This beam carries one leg, one arm rest and half the seat of a gait trainer. Datum: the vertical through the hip axis, y rearward, and the beam's mid-height.

Rear: it butts in a channel 60.2 mm high, floor at y = 203, on two M8 screws 36 mm apart in height.

Inner face: the leg's arm, on four M6 screws in a 36 mm square about y = 0 and two 6 mm dowels at y = ±22, 5 mm low; a seat strap, on M8 at y = 46, 18 mm low.

Outer face: an arm rest post, with four M6 threads in the same square about y = 82; an electronics case, on M4 at y = −20 and 40, 6 mm high. On top: a belt strap, on M5 at y = 0.

Loads together: 500 N each on seat strap and arm rest (y = −110), 108 N m from the hip. 10 a year, left and right.

Everything ends up at the rear joint. Adding the three loads there gives 500 × 0.157 + 500 × 0.313 + 108 = 343 N m. A solid bar 25 mm thick and 60 mm high, which fills the channel, sees 343 N m / 13.9 cm³ = 25 MPa at its rear threads. That is low for 6061.

The upper M8 screw carries about 6.7 kN when the bar pivots on its lower edge, so the rear threads are 20 mm deep.

The holes in the sides all go straight through. The same bar therefore serves left and right, and one milling program covers all ten. The leg's screws, the case's and the seat's find threads; the post's screws pass through from the inside. The dowel holes are 0.02 mm tight, so the pins stay here when a leg is taken off.

The bar ends 30 mm ahead of the hip axis with 6 mm rounded corners.

The model, in FreeCAD:

```python
"""Side arm. Its origin is over the hip axis."""

import FreeCAD as App
import Part
from FreeCAD import Vector

PITCH = {3: 0.5, 4: 0.7, 5: 0.8, 6: 1, 8: 1.25, 10: 1.5, 12: 1.75, 16: 1}
CORE = {3: 2.5, 4: 3.3, 5: 4.2, 6: 5, 8: 6.8, 10: 8.5, 12: 10.2}
CLEAR = {3: 3.4, 4: 4.5, 5: 5.5, 6: 6.6, 8: 9, 10: 11}
TIGHT = 0.02  # off the diameter of each seat for a pin
SIDE_ARM_W, SIDE_ARM_H, SIDE_ARM_FRONT = 25, 60, -30
BEAM_Y = 200
BEAM_CHANNEL = 3
SIDE_ARM_REAR = BEAM_Y + BEAM_CHANNEL
BOLT_SQUARE = 36  # four M6 for each hip arm and each post
HIP_DOWEL, HIP_DOWELS, HIP_DOWEL_Z = (6, 16), 44, -5  # two dowels pass the hip's torque from the hip arm to the side arm
SLING_AT = (46, -18)
POST_Y = 82
CASE_SCREWS = ((-20, 6), (40, 6))
X, Y, Z = Vector(1, 0, 0), Vector(0, 1, 0), Vector(0, 0, 1)


def drilled(shape, point, way, d, depth):
    """A hole from a point on a face, where way points out of the work."""
    return shape.cut(Part.makeCylinder(d / 2, depth, point, way * -1))


def tapped(shape, point, way, m, depth):
    """A blind thread, with its core hole three pitches deeper."""
    shape = drilled(shape, point, way, m, depth)
    return drilled(shape, point, way, CORE[m], depth + 3 * PITCH[m])


arm = Part.makeBox(SIDE_ARM_W, SIDE_ARM_REAR - SIDE_ARM_FRONT, SIDE_ARM_H,
                   Vector(-SIDE_ARM_W / 2, SIDE_ARM_FRONT, -SIDE_ARM_H / 2))
front = [e for e in arm.Edges
         if abs(e.CenterOfMass.y - SIDE_ARM_FRONT) < 1e-6 and abs(e.CenterOfMass.x) < 1e-6]
arm = arm.makeFillet(6, front)

for y, d in ((0, 6), (POST_Y, CLEAR[6])):
    for dy in (-BOLT_SQUARE / 2, BOLT_SQUARE / 2):
        for z in (-BOLT_SQUARE / 2, BOLT_SQUARE / 2):
            arm = drilled(arm, Vector(SIDE_ARM_W / 2, y + dy, z), X, d, SIDE_ARM_W)
for y, z in CASE_SCREWS:
    arm = drilled(arm, Vector(SIDE_ARM_W / 2, y, z), X, 4, SIDE_ARM_W)
for y in (-HIP_DOWELS / 2, HIP_DOWELS / 2):
    arm = drilled(arm, Vector(SIDE_ARM_W / 2, y, HIP_DOWEL_Z), X, HIP_DOWEL[0] - TIGHT, SIDE_ARM_W)
arm = drilled(arm, Vector(SIDE_ARM_W / 2, *SLING_AT), X, 8, SIDE_ARM_W)
for z in (-BOLT_SQUARE / 2, BOLT_SQUARE / 2):
    arm = tapped(arm, Vector(0, SIDE_ARM_REAR, z), Y, 8, 20)
arm = tapped(arm, Vector(0, 0, SIDE_ARM_H / 2), Z, 5, 11)

result = arm
Part.show(result)
```
